A black panel closes an opening in the front of a robot's base cover. It needs something behind it to hold it flush, with a clear view for a depth camera.

Datum: the floor under the middle of the drive axle; front is −y. The cover is 3 mm thick. Its inside stands at y −211 at z 198, leans outward 1° toward the floor, runs straight to x ±116 and then turns back at R77. The opening is open at the top, ends at z 115 and is 296 wide at z 198. Its sides lean in 4.5°, its lower corners are R28. The panel is 3 mm thick, with a 156 × 42 window centred at z 141.

The camera's 90 × 25 face lies at y −207, centred at z 134. Its 8 mm lenses lie within x ±37; it sees 79° × 63°. A plate lies above z 195, and lights begin at x ±155. The load is the panel's weight and a wiping hand. 200 a year.

The panel is as thick as the cover, so a frame bonded to the cover's inside sets it flush. The frame must follow a wall that leans 1° and turns round two corners. Bent or formed sheet would need a tool for 200 a year; printed PA12 needs none, and black powder needs no paint where the frame shows in the panel's window.

It is 2.5 mm thick and reaches 6 mm past the opening at the sides and below, as a glue land. It ends at z 194, 1 mm under the plate.

The camera looks through a 94 × 24 opening. The frame's front is about 5 mm ahead of the lenses, where the view has spread to 4 + 5 × tan 31.5° = 7 mm from the centre line; the opening gives 12.

A long slot above and a square opening at each side take out material where the solid panel hides them.

The part in CadQuery (millimetres):

```python
"""Panel frame. Bonded inside the cover; the sensor panel is bonded on it, and the depth camera looks through it."""

import math
import cadquery as cq

SIDES = (1, -1)
WALL = 3  # all formed shells
COVER_HALF, COVER_END, COVER_TOP, HEM_Z, COVER_DRAFT = 196, 214, 198, 29, 1
FRONT_R, REAR_R = 80, 85
PANEL_HALF = 148
PANEL_LOW = 115
PANEL_LEAN = 4.5
PANEL_R = 28
WINDOW_Z = 141
FRAME_T, FRAME_LAP = 2.5, 8  # behind the black panel
LINER_T = 3
DEPTH_CAMERA = (90, 25, 25)
DEPTH_Z = 134
BODY_END = 215


def tan(angle):
    return math.tan(math.radians(angle))


def flare(z):
    """How far the base cover stands out at that height, from its draft."""
    return (COVER_TOP - z) * tan(COVER_DRAFT)


def base_plan(grow):
    return (
        cq.Sketch()
        .rect(2 * (COVER_HALF + grow), 2 * (COVER_END + grow))
        .vertices("<Y")
        .fillet(FRONT_R + grow)
        .reset()
        .vertices(">Y")
        .fillet(REAR_R + grow)
        .reset()
    )


def tub(t, low=HEM_Z - 5, high=COVER_TOP + 5):
    return (
        cq.Workplane("XY", origin=(0, 0, low))
        .placeSketch(base_plan(flare(low) - t))
        .extrude(high - low, taper=COVER_DRAFT)
    )


def panel_outline(grow):
    """The black panel as seen from the front, run on past the top of the cover."""
    low, top = PANEL_LOW - grow, COVER_TOP + 12
    half = [PANEL_HALF + grow - (COVER_TOP - z) * tan(PANEL_LEAN) for z in (low, top)]
    return (
        cq.Sketch()
        .polygon([(-half[0], low), (half[0], low), (half[1], top), (-half[1], top), (-half[0], low)])
        .vertices("<Y")
        .fillet(PANEL_R + grow)
        .reset()
    )


def windows(points, width, height, radius):
    return (
        cq.Workplane("XZ")
        .pushPoints(points)
        .rect(width, height)
        .extrude(BODY_END + 10)
        .edges("|Y")
        .fillet(radius)
    )


panel = cq.Workplane("XZ").placeSketch(panel_outline(FRAME_LAP - 2)).extrude(BODY_END + 10)

result = (
    tub(WALL, HEM_Z, COVER_TOP - LINER_T - 1)
    .cut(tub(WALL + FRAME_T))
    .intersect(panel)
    .cut(windows([(0, DEPTH_Z)], DEPTH_CAMERA[0] + 4, DEPTH_CAMERA[1] - 1, 8))
    .cut(windows([(0, WINDOW_Z + 37)], 2 * PANEL_HALF - 50, 14, 5))
    .cut(windows([(s * 107, WINDOW_Z + 3) for s in SIDES], 36, 36, 8))
)
```
